A two-finger gripper needs a base that bolts to a robot's tool flange and carries its drive and its two side plates.

Datum: the face that it rests on, z toward the fingers, fingers opening along y, mm.
- A 6 mm camera bracket lies between this face and the flange. Flange to ISO 9409-1-50-4-M6: recess Ø31.5 × 5; four M6 on Ø50 at 45°; Ø6 dowel at (25, 0). The bracket has a matching central hole.
- Servo Ø28, seated at z 8, with two M3 threads at (±9.5, 0) and its screw on the axis.
- Side plates with inner faces at x ±5.2. Each has M3 clearance holes at y ±23, z 15 and 21.5, and reaches down to z 8.
- Loads: 310 N along the axis from the servo; about 6 N m of bending from an object in the fingers.
- Indoor use, 100 a year.

Most faces are round about the tool's axis, so I turn the part from 6061-T6 bar and then mill two lugs out of the front. Anodising protects it.

The spigot is Ø31.46 and 9 mm long: 6 mm pass the camera bracket and 3 mm centre the gripper in the flange itself. The disc is Ø63 × 8, with clearance holes for the four M6 screws and the dowel.

The servo is held from behind. Its two M3 screws sit in pockets 4 mm deep in the spigot, so their heads stay clear of the robot's flange.

The lugs are 10.4 mm thick, which sets the distance between the side plates. They are 12 mm wide and reach z 26. Their inner edges at y 17 leave 3 mm round the servo. Each has two M3 threads right through, 6.5 mm apart along the tool, so the plates cannot turn under the bending load.

The model, in CadQuery:

```python
"""Gripper coupling. Mates with ISO 9409-1-50-4-M6; its two lugs carry the side plates."""

import cadquery as cq

CLEAR = {2.5: 2.7, 3: 3.4, 4: 4.5, 5: 5.5, 6: 6.6}
LEAD_IN = 0.5
PLAY = 0.04  # of a spigot in its bore
ISO_SPIGOT = 63
ISO_RECESS = 31.5
ISO_CIRCLE = 50
KNUCKLE_ROOM = 10.4
COUPLING, LUG_Y, LUG_WIDTH, LUG_TOP, LUG_SCREWS = 8, 23, 12, 26, (15, 21.5)
COUPLING_SPIGOT, COUPLING_SINK = 9, 4  # through the camera bracket into the flange
GRIP_MOTOR_CIRCLE = 19

spigot = ISO_RECESS - PLAY

flange = (
    cq.Workplane("XZ")
    .polyline([
        (0, -COUPLING_SPIGOT),
        (spigot / 2 - LEAD_IN, -COUPLING_SPIGOT),
        (spigot / 2, LEAD_IN - COUPLING_SPIGOT),
        (spigot / 2, 0),
        (ISO_SPIGOT / 2, 0),
        (ISO_SPIGOT / 2, COUPLING),
        (0, COUPLING),
    ])
    .close()
    .revolve(360, (0, 0), (0, 1))
)

lugs = (
    cq.Workplane("XY", origin=(0, 0, COUPLING))
    .pushPoints([(0, LUG_Y), (0, -LUG_Y)])
    .rect(KNUCKLE_ROOM, LUG_WIDTH)
    .extrude(LUG_TOP - COUPLING)
    .edges("|Z")
    .fillet(1)
)

lug_screws = (
    cq.Workplane("YZ")
    .pushPoints([(y, z) for y in (LUG_Y, -LUG_Y) for z in LUG_SCREWS])
    .circle(3 / 2)
    .extrude(KNUCKLE_ROOM / 2, both=True)
)

part = (
    flange
    .union(lugs)
    .copyWorkplane(cq.Workplane("XY", origin=(0, 0, COUPLING)))
    .polarArray(ISO_CIRCLE / 2, 45, 360, 4)
    .hole(CLEAR[6])
    .pushPoints([(ISO_CIRCLE / 2, 0)])
    .hole(6.1)
    .faces("<Z")
    .workplane(origin=(0, 0, -COUPLING_SPIGOT))
    .pushPoints([(GRIP_MOTOR_CIRCLE / 2, 0), (-GRIP_MOTOR_CIRCLE / 2, 0)])
    .cboreHole(CLEAR[3], 6, COUPLING_SINK)
    .cut(lug_screws)
)

result = part
```
